A ball screw lifts a router's tool slide. Its lower end, a 17 mm journal, needs a part to steady it in a 6203 bearing (40 mm outside, 12 mm wide), 62 mm in front of the vertical plate that carries everything. The same part stops the slide at the bottom: two rubber buffers with M8 studs, 49 mm either side of the screw, take up to 8.3 kN downward. M8 screws come through the vertical plate from behind. The room between the guide bars beside it is 140 mm wide; from 85.5 mm in front of the plate, the slide's ball blocks pass and narrow it to 132 mm. A grease divider on the slide passes 100 mm in front of the plate, and its screw heads 95 mm. One per machine, 100 a year, among fine dust.

The buffers' load sets this part, not the bearing. 8.3 kN acts 62 mm in front of the fixing, and a thin plate would give the screws no height to resist it.

So the block is 40 mm thick, with four M8 threads in its back at 10 and 30 mm height. About the lower edge, each upper screw takes 8.3 x 62 / (2 x (30 + 10²/30)) = 7.7 kN, which an M8 bears. The threads are 22 mm deep because they sit in aluminium.

I mill it from 6061-T6 plate in two set-ups, 94 x 130 x 40 mm. That leaves 5 mm to each guide bar and 6 mm to the grease divider, but only 1 mm to each ball block and to the divider's screw heads. The 9 mm holes in the vertical plate let the block shift 0.5 mm sideways, so I centre it between the guide bars before I tighten its screws.

The bearing is pressed from above into a 39.98 mm bore, 12 mm deep, which grips its outer ring. A 33 mm hole goes on through, leaving a shoulder under that ring only.

CAD program (build123d, mm):

```python
"""Steady plate, from its underside, on the screw's axis; the vertical plate's front is at x = -62.

SCREW_X counts from the back of that plate, STEADY_Z and STEADY_BOLTS from the height of this part's top.
"""

import math
from functools import cache
from build123d import *

LEAD_IN = 0.5
CARRIAGE_T = 20
SCREW_X = 82
STEADY_BEARING = (17, 40, 12)
STEADY_CLEAR = 33
STEADY_BORE = STEADY_BEARING[1] - 0.02  # N7
STEADY_Z, STEADY_T, STEADY_HALF, STEADY_SCREW_Y, STEADY_ROWS = -40, 40, 65, 45, (10, 30)  # 8.3 kN on its buffers pulls the upper screws with 7.7 kN each
Z_BUFFER_Y = 49
RIGHT = (1, 0, 0)
UP = (0, 0, 1)
DOWN = (0, 0, -1)
BOTH = (-1, 1)
CUT = Mode.SUBTRACT
ON_Z = (Align.CENTER, Align.CENTER, Align.MIN)


def outline(points):
    """A face through (x, y) or (x, y, corner radius)."""
    marks = []
    for before, here, after in zip([points[-1], *points], points, [*points[1:], points[0]]):
        corner, radius = Vector(here[:2]), here[2] if len(here) > 2 else 0
        a, b = (Vector(before[:2]) - corner).normalized(), (Vector(after[:2]) - corner).normalized()
        half = math.radians(a.get_angle(b)) / 2
        reach = radius / math.tan(half)
        marks.append([corner + a * reach, corner + (a + b).normalized() * (radius / math.sin(half) - radius), corner + b * reach] if radius else [corner])
    edges = []
    for mark, following in zip(marks, [*marks[1:], marks[0]]):
        edges += [Edge.make_three_point_arc(*mark)] if len(mark) > 1 else []
        edges += [Edge.make_line(mark[-1], following[0])] if (mark[-1] - following[0]).length > 1e-6 else []
    return Face(Wire(edges))


def oblong(x0, x1, y0, y1, radius=0):
    return outline([(x0, y0, radius), (x1, y0, radius), (x1, y1, radius), (x0, y1, radius)])


def along_z(sketch, z0, z1, mode=Mode.ADD):
    extrude(Plane.XY.offset(z0) * sketch, z1 - z0, dir=UP, mode=mode)


def block(x0, x1, y0, y1, z0, z1, mode=Mode.ADD):
    along_z(oblong(x0, x1, y0, y1), z0, z1, mode)


def rounds(d, length, starts, way, mode=Mode.ADD):
    with Locations(*[Plane(start, z_dir=way).location for start in starts]):
        Cylinder(d / 2, length, align=ON_Z, mode=mode)


def holes(d, depth, starts, way):
    rounds(d, depth, starts, way, CUT)


def turned(profile, mode=Mode.ADD, at=Location()):
    """Revolves (radius, z) about z."""
    revolve(at * (Plane.XZ * outline(profile)), Axis.Z.located(at), mode=mode)


def led_bore(d, z0, z1, x=0, y=0):
    """A bore with a lead-in at z1."""
    lead = math.copysign(LEAD_IN, z1 - z0)
    turned([(0, z0), (d / 2, z0), (d / 2, z1 - lead), (d / 2 + LEAD_IN, z1), (0, z1)], CUT, Pos(x, y))


STEADY_BOLTS = [(side * STEADY_SCREW_Y, STEADY_Z + z) for side in BOTH for z in STEADY_ROWS]


@cache
def make_steady_plate():
    back = CARRIAGE_T - SCREW_X
    with BuildPart() as plate:
        block(back, 32, -STEADY_HALF, STEADY_HALF, 0, STEADY_T)
        led_bore(STEADY_BORE, STEADY_T - STEADY_BEARING[2], STEADY_T)
        holes(STEADY_CLEAR, STEADY_T, [(0, 0, 0)], UP)
        holes(8, 11, [(0, side * Z_BUFFER_Y, STEADY_T) for side in BOTH], DOWN)
        holes(8, 22, [(back, y, z - STEADY_Z) for y, z in STEADY_BOLTS], RIGHT)
    return plate.part


result = make_steady_plate()
```
